The arm links a rear castor to the bogie of a floor robot, and the chassis rests on it through a spring. Lengths run rearward from the drive axle, heights from the ground.

It swings from -18 to +11 degrees about a cross axis at 82, 110 high. There a 20 mm sleeve is drawn against it by an M10 bolt. At the other end it carries a 10 mm plate, from 141 to 151 high, that starts at 224 and may be slotted as far back as 250. The plate holds the spring at 245 and the castor's swivel at 300. Measured sideways from the sleeve's end, the spring stands 12 mm inward and the swivel 20 mm outward, toward the drive wheel's side. The 125 mm castor wheel trails by 38 and turns all round.

The spring presses with up to 1,400 N while the wheel stands at 338. Sideways there is 12.5 mm between the sleeve's end and the drive wheel's rim. A gearbox flange of 61 radius surrounds the axle, 100 high. 2,400 a year.

With 12.5 mm of width, the arm has to get its strength from height. A 10 mm S235 plate, laser-cut, leaves 2.5 mm to the rim and gives the M10 bolt a thread in the arm itself, so no nut stands toward the wheel.

The eye has a radius of 18. Its centre is 82.6 from the axle, which leaves 3.6 mm to the gearbox flange.

Toward the rear the underside climbs, because the castor wheel swings forward beneath it when the robot reverses. The gap there is 4 mm. The end fits in the plate's slot and is welded.

The weakest free section is at 224, 32.5 high. The hinge takes 1,400 x 93/256 = 509 N, and 509 x 142 = 72,000 N·mm over 1,760 mm³ gives 41 MPa in vertical bending, against 235 MPa yield.

Twist asks more of it. The spring presses 17 mm inward of the arm's middle, and the swivel stands 15 mm outward. With the wheel turned straight outward, the castor bears 1,400 x 163/218 = 1,047 N at 15 + 38 = 53 mm. The twist is then 1,400 x 17 + 1,047 x 53 = 79,300 N·mm. Over 0.27 x 32.5 x 10² = 880 mm³ that makes 90 MPa of shear at mid-height, where bending adds nothing. It equals 156 MPa in tension, so the arm holds with a factor of 1.5 to yield.

The model, in CadQuery:

```python
"""Rear arm. It carries the rear castor and the spring, and rests on the bogie by its eye. The castor's wheel swings round under its end.
Drawn lying flat: x runs rearward from the drive axle, y up from the ground, and z through the thickness."""

import cadquery as cq

TENON_RELIEF = 0.5
CASTOR_H = 141
ARM_T = 10
ARM_NOSE = 250
HINGE_Y = 82
HINGE_Z = 110
HINGE_EYE_R = 18
HINGE_BOLT_D = 10
REAR_PAD_TOP = CASTOR_H + ARM_T
REAR_PAD_Y = 224

low, top = HINGE_Z - HINGE_EYE_R, HINGE_Z + HINGE_EYE_R
back = REAR_PAD_TOP - TENON_RELIEF

# corners (u, v, radius), with radius 0 where they are sharp
corners = [
    (HINGE_Y, top, 0),
    (115, top, 20),
    (190, back, 20),
    (ARM_NOSE, back, 0),
    (ARM_NOSE, CASTOR_H - 10, 0),
    (REAR_PAD_Y, 118, 40),
    (200, 98, 20),
    (HINGE_Y, low, 0),
]

arm = cq.Workplane("XY").polyline([(u, v) for u, v, _ in corners]).close().extrude(ARM_T)
for u, v, radius in corners:
    if radius:
        arm = arm.edges("|Z").edges(cq.selectors.NearestToPointSelector((u, v, ARM_T / 2))).fillet(radius)

eye = cq.Workplane("XY", origin=(HINGE_Y, HINGE_Z, 0))
arm = arm.union(eye.circle(HINGE_EYE_R).extrude(ARM_T))
arm = arm.cut(eye.circle(HINGE_BOLT_D / 2).extrude(ARM_T))

result = arm
```
